Each driven wheel of a garden robot needs a shaft that takes 3 N m from a gearbox and carries up to 120 N at the tread, in wet grass; 100,000 are needed a year. Measured outward from the inner face of the first bearing, two 15 x 32 x 9 mm ball bearings fill 0 to 18 mm, a 15 mm circlip follows, and a lip seal for a 15 mm shaft lies at 19.6 to 26.6 mm. The gearbox ends in a 6 mm hexagon that reaches from -4 to 5 mm; the wheel's hub has a 10.06 mm hexagonal hole from 30 to 48 mm, is held by a 2 mm washer and an M8 lock nut, and puts its load at 42.5 mm.

At 100,000 a year a stepped steel pin is cold-headed rather than turned, and 304 stainless suits the wet. Blows form the hexagon and the socket, the thread and the circlip's groove are rolled, and only the journal is ground, to 15.01 mm, so that the bearings press on.

An 18 mm collar stops the inner bearing, and a 14.3 mm groove takes the circlip. The socket is 6.1 mm across flats and 9 mm deep, with a 0.8 mm lead-in to find the gearbox's hexagon.

The outer hexagon is 9.9 mm, so every hub goes on. It is 17 mm long against the hub's 18, so the nut clamps the hub and not the hexagon's end. A 7.2 mm neck lets the rolled thread run out.

At the root of the outer hexagon, 120 N on a 12.5 mm lever gives 1,500 / 101 = 15 MPa in bending, so stiffness and standard bearing sizes set the diameter, not strength.

The model, in OpenSCAD:

```openscad
// Wheel shaft. z runs outward along the axle from the robot's middle plane; the first bearing's
// inner face, from which the brief measures, is at z = 97.

$fn = 96;
eps = 0.01;

WHEEL_FACE = 155;  // middle plane to the rim of each wheel
DISH_Z = -10;
HUB_END = -28;
DRIVE_HEX = 6;
SHAFT_D = 15;
BEARING_W = 9;
BEARING_AT = 97;
HEX_LEAD = 0.8;  // lead-in on the hexagons and the socket
SHAFT_FROM = 94;
COLLAR_D = 18;
SEAT_FLATS = 10;
SHAFT_THREAD = 8;
SHAFT_END = 159;
SHAFT_FLATS = SEAT_FLATS - 0.1;  // the headed hexagon lies under size, so that every hub goes on
SEAT_FROM = WHEEL_FACE + HUB_END;
SEAT_TO = WHEEL_FACE + DISH_Z - 1;  // shorter than the hub, which the nut clamps
SHAFT_NECK = [7.2, 1.25];  // diameter and length of the neck where the rolled thread ends
SOCKET_DEEP = 9;  // the hexagon socket
CLIP_AT = BEARING_AT + 2 * BEARING_W + 0.1;  // inner edge of the circlip's groove
SHAFT_CLIP = [14.3, 1.1];  // circlip: groove diameter and width

journal = SHAFT_D / 2 + 0.005;
thread = SHAFT_THREAD / 2;
neck = SHAFT_NECK[0] / 2;

module hexagon(flats, start, end) {
    translate([0, 0, start])
        cylinder(r = flats / sqrt(3), h = end - start, $fn = 6);
}

// Chamfers the corners of a hexagon at its upper end.
module hexagon_lead(flats, end) {
    corner = flats / sqrt(3) + 0.1;
    rotate_extrude()
        polygon([
            [corner, end - HEX_LEAD - 0.1],
            [corner, end + eps],
            [corner - HEX_LEAD - 0.1 - eps, end + eps]
        ]);
}

module turned_shaft() {
    rotate_extrude()
        polygon([
            [0, SHAFT_FROM],
            [COLLAR_D / 2, SHAFT_FROM],
            [COLLAR_D / 2, BEARING_AT],
            [journal, BEARING_AT],
            [journal, SEAT_FROM - 1.2],
            [journal - 0.5, SEAT_FROM],
            [neck, SEAT_FROM],
            [neck, SEAT_TO + SHAFT_NECK[1]],
            [thread, SEAT_TO + SHAFT_NECK[1]],
            [thread, SHAFT_END - 0.8],
            [thread - 0.8, SHAFT_END],
            [0, SHAFT_END]
        ]);
}

module clip_groove() {
    rotate_extrude()
        translate([SHAFT_CLIP[0] / 2, CLIP_AT])
            square([SHAFT_D - SHAFT_CLIP[0] / 2, SHAFT_CLIP[1]]);
}

difference() {
    union() {
        turned_shaft();
        hexagon(SHAFT_FLATS, SEAT_FROM - eps, SEAT_TO);  // drives the wheel
    }
    clip_groove();
    hexagon_lead(SHAFT_FLATS, SEAT_TO);
    hexagon(DRIVE_HEX + 0.1, SHAFT_FROM - eps, SHAFT_FROM + SOCKET_DEEP);  // takes the gearbox's output
    translate([0, 0, SHAFT_FROM - eps])
        cylinder(r1 = DRIVE_HEX / 2 + HEX_LEAD + eps, r2 = DRIVE_HEX / 2, h = HEX_LEAD + eps);
}
```
